A robot arm carries its air line outside, in a ribbed conduit of 28.5 mm diameter. This part holds the conduit off the arm at four places.

Datum: the arm's skin, x = 0, measured outward. A saddle strapped to the arm ends in a flat top at x = 20, 27 x 21 mm, with an M4 screw standing out of its middle to x = 28.8. The conduit's centre must lie at x = 52. The screw's head lies inside the saddle, and a 3 mm hex key reaches it only from the side that faces the arm, before the saddle is strapped on. The fitter sets the conduit to any angle about the screw, then fixes it. The self-locking M4 nut is 7 mm across flats and 5 mm high, and no spanner reaches it. The conduit is drawn through from its end; once fixed, it must not creep as the arm's loops tug at it. Indoors, 0 to 45 °C, with constant small movement. That makes 1,600 a year.

One open ring on a foot does both jobs. With 1,600 a year a small mould is reasonable, and glass-filled PA6 stays springy enough to close on the conduit and stiff enough to keep its grip. The shape is the same all along the conduit's direction, so the mould parts in the middle of the 16 mm width, with 0.6° of draft both ways and no slides. The two cross holes are drilled afterwards.

Walls are 3.2 mm throughout. The foot's floor lies on the saddle and turns about the M4 until the nut is tight. The nut sits in a slot 7.2 mm wide, which stops it turning without a spanner.

The ring is moulded at 28.5 mm with a 2 mm slit. A second M4 through two lugs, at x = 74.25, closes the slit and takes 2/π = 0.6 mm off the diameter, which grips the conduit.

The part in CadQuery (millimetres):

```python
"""Hose clamp."""

import math
import cadquery as cq

CLEAR = {2.5: 2.9, 3: 3.4, 4: 4.5, 5: 5.5, 6: 6.6, 8: 9, 10: 11}
HOSE = 28.5
HOLDER_REACH = 52  # from the arm's skin to the middle of the hose

SADDLE = (28, 22, 20)  # length, width, height
HOLDER_WALL = 3.2
CLAMP_WIDTH = 16
CLAMP_SLIT = 2
CLAMP_LUG = 2 * HOLDER_WALL + CLAMP_SLIT
CLAMP_SCREW = HOLDER_REACH + HOSE / 2 + 8
NUT_POCKET = 7.2
DRAFT = 0.6
OVERRUN = 1  # of the cores, past the faces they open


def block(x, length, width):
    """Half a bar along x, narrowing upwards from the middle."""
    return (
        cq.Workplane("XY", origin=(x, 0, 0))
        .rect(length, width, centered=(False, True))
        .extrude(CLAMP_WIDTH / 2, taper=DRAFT)
    )


def core(x, section):
    """A void that has its nominal section in the middle and widens upwards."""
    depth = CLAMP_WIDTH / 2 + OVERRUN
    grow = depth * math.tan(math.radians(DRAFT))
    base = cq.Workplane("XY", origin=(x, 0, -depth))
    if len(section) == 1:
        base = base.circle(section[0] / 2 + grow)
    else:
        length, width = section
        base = base.center(length / 2, 0).rect(length + 2 * grow, width + 2 * grow)
    return base.extrude(depth + OVERRUN, taper=DRAFT).mirror("XY")


def clamp_blank():
    """Drafted both ways from its middle."""
    pocket = SADDLE[2] + HOLDER_WALL
    ring = (
        cq.Workplane("XY", origin=(HOLDER_REACH, 0, 0))
        .circle(HOSE / 2 + HOLDER_WALL)
        .extrude(CLAMP_WIDTH / 2, taper=DRAFT)
    )
    half = (
        block(SADDLE[2], HOLDER_REACH - SADDLE[2], NUT_POCKET + 2 * HOLDER_WALL)
        .cut(core(pocket, (HOLDER_REACH - pocket, NUT_POCKET)))
        .union(ring)
        .union(block(HOLDER_REACH, CLAMP_SCREW + 5 - HOLDER_REACH, CLAMP_LUG))
        .cut(core(HOLDER_REACH, (HOSE,)))
        .cut(core(HOLDER_REACH, (HOSE + 10, CLAMP_SLIT)))
    )
    return half.mirror("XY", union=True)


def make_hose_clamp():
    holder_hole = (
        cq.Workplane("YZ", origin=(SADDLE[2] - 0.5, 0, 0))
        .circle(CLEAR[4] / 2)
        .extrude(HOLDER_WALL + 1)
    )
    lug_hole = (
        cq.Workplane("XZ", origin=(CLAMP_SCREW, 0, 0))
        .circle(CLEAR[4] / 2)
        .extrude(CLAMP_LUG, both=True)
    )
    return clamp_blank().cut(holder_hole).cut(lug_hole)


result = make_hose_clamp()
```
